People will pull this little drone's battery lead to unplug it. The guide must take that pull, 20 N upward, before it reaches the soldered joints.

It sits on the top plate at the rear post, held by the M2 socket screw that enters the post there. Datum: that screw's axis on the plate's upper face. The plate ends 2.2 mm behind the datum. Two battery wires, 2.2 mm thick, come up from below behind that edge, one to each side, and go on up and rearward to the plug. Each has a tight cable tie, 3.8 mm across, that must not pass the guide. A video aerial, 1.1 mm thick, has to stand upright between them.

The wires flex at every battery change, so nothing may chafe them. 200 a year, used indoors.

The rear frame screw is already there, so the guide is a lug under its head, with three eyes behind the plate's edge.

The battery eyes are 4.8 mm behind the screw and 4.8 mm to each side. A 2.8 mm bore passes the 2.2 mm wire but stops the tie. The eyes lean 20 degrees rearward, the way the wires leave, and their upper mouths open to 4 mm so that no sharp edge bears on the insulation where it flexes. The wire has 0.6 mm of play to rub at the lower mouths too, so these have a 0.2 mm chamfer; at 3.2 mm across, and 3.4 mm front to back, they still stop the tie. The middle eye is upright, with a 2.2 mm bore for the aerial. That is twice the aerial's thickness, so in an eye 3 mm long it could lean about 19 degrees; a drop of neutral-cure silicone fills the bore round it and holds it upright. The aerial is propped until that has set, which takes about a day.

The lug is 2.5 mm thick. At the edge of the screw head, 20 N x 2.9 mm over a modulus of about 12 mm³ gives 4.8 MPa, which is light work for PETG. A 4.2 mm clearance is cut above the lug for the screw head.

It is printed flat on its seat, and the eyes lean too little to need support.

The model, in CadQuery:

```python
"""Cable guide. A lug under the rear frame screw, with two leaning eyes for the battery lead and an upright one for the video aerial."""

import math

import cadquery as cq

corner_r = 1.2  # outside corners of the lug
m2_clear = 2.2
head_bore = 4.2  # takes an M2 socket head
guide_r, guide_t, guide_lean, guide_edge = 3.3, 2.5, 20, 0.8
eye_x, eye_y, eye_d, eye_bore, eye_mouth, eye_len = 4.8, 4.8, 5.6, 2.8, 4, 3.6
eye_ease = 0.2  # chamfer of the battery eyes' lower mouths
mast_y, mast_d, mast_bore, mast_len = 4.6, 5, 2.2, 3  # silicone fills the bore round the aerial


def mirrored(half):
    """A polygon that is symmetric about the y axis, from its right half."""
    return [*half, *((-x, y) for x, y in reversed(half))]


lean = math.radians(guide_lean)
eyes = [
    cq.Plane(origin=(side * eye_x, eye_y, 0), xDir=(1, 0, 0), normal=(0, math.sin(lean), math.cos(lean)))
    for side in (1, -1)
]
tubes = [*((place, eye_d, eye_len) for place in eyes), (cq.Plane.XY(origin=(0, mast_y, 0)), mast_d, mast_len)]

web = (
    cq.Workplane("XY")
    .polyline(mirrored([(guide_r - 1.5, -0.8), (eye_x + 2.6, eye_y - 1.6), (eye_x, eye_y + 2)]))
    .close()
    .extrude(guide_t)
    .edges("|Z")
    .fillet(corner_r)
)
# the round's seam is turned into the web, clear of the inside corners
guide = (
    cq.Workplane("XY")
    .circle(guide_r)
    .extrude(guide_t)
    .rotate((0, 0, 0), (0, 0, 1), 90)
    .union(web)
    .edges("|Z")
    .edges("<Y")
    .fillet(guide_r)
    .faces(">Z")
    .edges()
    .fillet(guide_edge)
)

for place, outside, length in tubes:
    tube = (
        cq.Workplane(place)
        .workplane(offset=-length)
        .circle(outside / 2)
        .extrude(2 * length)
        .edges("%CIRCLE")
        .fillet(0.6)
    )
    guide = guide.union(tube)

for place in eyes:
    top = cq.Workplane(place).workplane(offset=eye_len)
    guide = guide.copyWorkplane(top).cskHole(eye_bore, eye_mouth, 60)
guide = guide.copyWorkplane(cq.Workplane("XY", origin=(0, mast_y, mast_len))).hole(mast_bore)

# trim the tubes flush with the seat
guide = guide.cut(cq.Workplane("XY", origin=(0, 0, -10)).box(40, 40, 20))

guide = guide.cut(cq.Workplane("XY", origin=(0, 0, guide_t)).circle(head_bore / 2).extrude(eye_len))
guide = guide.copyWorkplane(cq.Workplane("XY", origin=(0, 0, guide_t))).hole(m2_clear)

mouths = guide.faces("<Z").val().innerWires()  # all the holes in the seat; only the battery eyes lie far out
guide = guide.newObject(
    [edge for mouth in mouths for edge in mouth.Edges() if abs(edge.startPoint().x) > mast_bore]
).chamfer(eye_ease)

result = guide
```
